Keep the rain out where an antenna comes through the head of an outdoor figure. The antenna's root is round, 41 mm thick at this height, and leans 30° from the normal of the seat. The seat is a ring on the foam face, 138 mm across and centred on the root. Inside it the face has a slot of 100 × 56 mm, seen from above. The seat is tilted 44° from level, so on it the slot is about 121 mm long, and the ring is only 7 mm wide at its narrowest.

The antenna rocks about 25 mm each way at the seat, 25 times a minute, and the motor shouldn't notice the seal. The seal must follow the whole stroke without tearing or gaping, in sun and frost. Make it replaceable with hand tools. 24 a year.

The seal must stretch rather than slide, since a sliding lip would gape as the root moves sideways. I use stretch cloth coated with silicone: the cloth stops tears, and the coating keeps water out. At 1.5 mm it adds little resistance.

It is a flat disc of 136 mm, laser-cut, so there is no mould to pay for. It fits the 138 mm seat with 1 mm to spare all round and is glued there by its rim. From the rim to the antenna's root there are about 46 mm of cloth along the lean. A stroke of 25 mm stretches that by a little over half, or by three fifths once 4 mm of it are glued down, so the glue line must stay narrow and near the edge.

A leaning round root cuts the disc in an oval, so the hole is a slot of 45 × 39 mm. It is about 2 mm tighter than the root and hugs it while the glue sets. To replace the boot, cut it away, stretch a new one down over the antenna and glue it in.

CAD program (CadQuery, mm):

```python
"""Antenna boot. Silicone-coated stretch cloth, glued by its rim on the face and by its edge round the antenna's root, which stretches it by three fifths."""

import math
import cadquery as cq

SCAPE = [(105, 19), (160, 21), (200, 26), (235, 34), (262, 33), (278, 25)]      # (height, radius)
BOOT = 136
BOOT_HEIGHT = 144
BOOT_TILT = 30
BOOT_THICK = 1.5


def between(rows, station):
    """The row at a station, on straight lines between the given ones."""
    a, b = next(((a, b) for a, b in zip(rows, rows[1:]) if station <= b[0]), rows[-2:])
    return [u + (v - u) * (station - a[0]) / (b[0] - a[0]) for u, v in zip(a, b)]


root = between(SCAPE, BOOT_HEIGHT)[1] - 1
boot = (
    cq.Workplane("XY")
    .circle(BOOT / 2)
    .slot2D(2 * root / math.cos(math.radians(BOOT_TILT)), 2 * root)
    .extrude(BOOT_THICK)
)

result = boot
```
